- Needed: 800 a year, one for each end of a linear axis.
- Job: hold the end of a steel dust strip down on its seat, and let the strip be lined up before it is tightened.
- Strip: 66 mm wide, 0.3 mm thick, with two 5 mm holes 48 mm apart, 5 mm from its end.
- Seat: flat, at least 64 mm wide; M3 threads 9 mm deep under the strip's holes, 5 mm outside the end of the axis's body.
- Room: after an emergency stop the carriage's cover stands 3.5 mm inside the body's end. Above and outward there is free space.
- Load: only the friction of the carriage's sliders and felt along the strip.
- Surroundings: cardboard dust, and hands that wipe the strip.

The strip has to be gripped across its full width, so the clamp is a flat bar 70 mm long, 2 mm past the strip at each edge. That also covers the strip's sharp corners. It is 10 mm wide, centred on the screws, so it ends level with the body's end and takes none of the 3.5 mm left to the carriage.

Laser-cut 304 needs no coating where people wipe and dust settles. At 2.5 mm thick it takes the 1.7 mm deep countersink of an M3 screw and leaves 0.8 mm under it, so no head stands up. An M3 x 10 screw then reaches 7.2 mm into the seat. The screws pass the strip's 5 mm holes with play, so the strip can be aligned first and is held by friction. The corners have a 1 mm radius.

The part in FreeCAD (millimetres):

```python
"""Strip clamp."""

import FreeCAD as App
import Part
from FreeCAD import Vector

CLEAR = {3: 3.4, 4: 4.5, 5: 5.5, 6: 6.6}
SUNK_HEAD = 2.24
CLAMP_LENGTH, CLAMP_WIDTH, CLAMP_THICK, CLAMP_R = 70, 10, 2.5, 1
CLAMP_SCREW_YS = (-24, 24)


def bore(shape, places, d, depth):
    for p in places:
        shape = shape.cut(Part.makeCylinder(d / 2, depth, p - Vector(0, 0, depth)))
    return shape


def countersink(shape, places, m, depth):
    shape = bore(shape, places, CLEAR[m], depth)
    height = (SUNK_HEAD - 1) * m / 2
    for p in places:
        shape = shape.cut(
            Part.makeCone(m / 2, SUNK_HEAD * m / 2, height, p - Vector(0, 0, height))
        )
    return shape


clamp = Part.makeBox(
    CLAMP_WIDTH, CLAMP_LENGTH, CLAMP_THICK, Vector(-CLAMP_WIDTH / 2, -CLAMP_LENGTH / 2, 0)
)
corners = [e for e in clamp.Edges if abs(e.CenterOfMass.z - CLAMP_THICK / 2) < 1e-6]
clamp = clamp.makeFillet(CLAMP_R, corners)
clamp = countersink(clamp, [Vector(0, y, CLAMP_THICK) for y in CLAMP_SCREW_YS], 3, CLAMP_THICK)

result = clamp
Part.show(result)
```
